Pushed by an air cylinder, this slide puts a finger into a feeder track to stop a queue pressing with 12 N, and drives a rocker through a 6 mm m6 pin standing 5 mm out of it; 25 are needed a year. With the pin's axis as datum, it runs 10 mm (11 at most) at up to 500 mm/s in a dusty, anodised channel 18 mm wide, centred on the pin, with the rocker's face 6.1 mm above the floor; when it is back, the track's side lies 35.4 mm ahead and a wall 21.6 mm behind. The stopped part rests 1 mm above the pin's level over a 12 mm gap, the finger must reach 8 mm into the track, and the cylinder's button, 6.6 mm across and 2.92 thick on a 3.8 mm neck from behind, has its rear face 14.5 mm behind the pin and its axis 2.55 mm above the floor, which is relieved 2 mm deep beneath it, and brings up to 139 N.

Dust and constant sliding call for a hard surface, so I mill it from O1, harden it and grind it. It is 17.9 mm wide and 6 thick, which leaves 0.1 mm at the channel, or about 0.075 mm once that is coated, and 0.1 mm under the rocker.

The length is 52.5 mm. With the finger out, about 41 mm of the body still sits in the channel and resists tipping. The tip is 35 mm ahead of the pin: 0.4 mm clear of the track when back, 9.6 mm into it when out.

The finger is 10 mm high for the 12 mm gap. Its top is straight to hold the queue, and underneath a ramp of 3.5 by 5 mm eases past a part that is slow to leave.

At the heel a T-slot takes the button. The 3 mm pocket gives 0.08 mm of play along the stroke, and the 4.5 mm mouth lets the neck float 0.35 mm each way, so misalignment does not load the rod.

CAD program (FreeCAD, mm):

```python
"""Lower finger slide."""

import math

import FreeCAD as App
import Part
from FreeCAD import Vector

CHANNEL_W = 18
BEVEL = 0.5
LEAD_IN = 0.3
SLIDE_L = 52.5
SLIDE_T = 6
SLIDE_PLAY = 0.1  # in the channel before anodising; coated and at the limits of all sizes, 0.036 to 0.114 is left
FINGER_H = 10
ROOT_R = 0.5  # a radius against quench cracks in place of a sharp corner
LOWER_TIP, LOWER_FINGER_L = 35, 11.5
LOWER_RAMP = (5, 3.5)
LOWER_STEP_BEVEL = (1.5, 2.5)
NOTCH_D, NOTCH_OFF = 1.2, (0.3, -0.4)  # relief at the lower finger's root
T_LIP, T_MOUTH, T_POCKET_L, T_POCKET_W = 3, 4.5, 3, 10  # takes the coupling's head
PIN_D = 6
SLIDE_W = CHANNEL_W - SLIDE_PLAY
LOWER_ROOT = (LOWER_TIP - LOWER_FINGER_L, FINGER_H - SLIDE_W / 2)
NOTCH = (LOWER_ROOT[0] + NOTCH_OFF[0], LOWER_ROOT[1] + NOTCH_OFF[1])
LOWER_PIN = (0, 0)
LOWER_HEEL = LOWER_TIP - SLIDE_L
T_POCKET_X = LOWER_HEEL + T_LIP + T_POCKET_L / 2


def flat_faces(part):
    """The edges of a flat piece's two broad faces."""
    box = part.BoundBox
    return [e for e in part.Edges
            if min(abs(e.CenterOfMass.z - box.ZMin), abs(e.CenterOfMass.z - box.ZMax)) < 0.01]


def lower_outline():
    """Corners of the lower slide, clockwise from its lower heel."""
    tip, heel, top = LOWER_TIP, LOWER_HEEL, SLIDE_W / 2
    step, over = LOWER_ROOT
    return [(heel, -top), (heel, top), (step - LOWER_STEP_BEVEL[0], top), (step, top - LOWER_STEP_BEVEL[1]), LOWER_ROOT,
            (tip, over), (tip, LOWER_RAMP[1] - top), (tip - LOWER_RAMP[0], -top)]


def slide_profile(outline, root):
    """A slide's outline with its finger's root rounded."""
    x, y = root
    i = outline.index(root)
    start, end = Vector(x, y + ROOT_R, 0), Vector(x + ROOT_R, y, 0)
    inset = ROOT_R * (1 - math.sqrt(0.5))
    arc = Part.Arc(start, Vector(x + inset, y + inset, 0), end).toShape()
    corners = [Vector(px, py, 0) for px, py in outline[i + 1:] + outline[:i]]
    sides = Part.makePolygon([end] + corners + [start])
    return Part.Face(Part.Wire([arc] + sides.Edges))


profile = slide_profile(lower_outline(), LOWER_ROOT)
slide = profile.extrude(Vector(0, 0, SLIDE_T))

# T-slot for the rod coupling; its bevels lead the button in
r = T_POCKET_L / 2
left, right = T_POCKET_X - r, T_POCKET_X + r
end_y = T_POCKET_W / 2 - r
pocket = Part.Wire([
    Part.LineSegment(Vector(right, -end_y, 0), Vector(right, end_y, 0)).toShape(),
    Part.Arc(Vector(right, end_y, 0), Vector(T_POCKET_X, T_POCKET_W / 2, 0), Vector(left, end_y, 0)).toShape(),
    Part.LineSegment(Vector(left, end_y, 0), Vector(left, -end_y, 0)).toShape(),
    Part.Arc(Vector(left, -end_y, 0), Vector(T_POCKET_X, -T_POCKET_W / 2, 0), Vector(right, -end_y, 0)).toShape(),
])
slide = slide.cut(Part.Face(pocket).extrude(Vector(0, 0, SLIDE_T)))
slide = slide.cut(Part.makeBox(T_LIP, T_MOUTH, SLIDE_T, Vector(LOWER_HEEL, -T_MOUTH / 2, 0)))
slide = slide.removeSplitter()

slide = slide.makeChamfer(BEVEL, flat_faces(slide))

sink_r = PIN_D / 2 + LEAD_IN
slide = slide.cut(Part.makeCylinder(PIN_D / 2, SLIDE_T, Vector(*LOWER_PIN, 0)))
slide = slide.cut(Part.makeCone(0, sink_r, sink_r, Vector(*LOWER_PIN, SLIDE_T - sink_r)))
slide = slide.cut(Part.makeCylinder(NOTCH_D / 2, SLIDE_T, Vector(*NOTCH, 0)))

result = slide
Part.show(result)
```
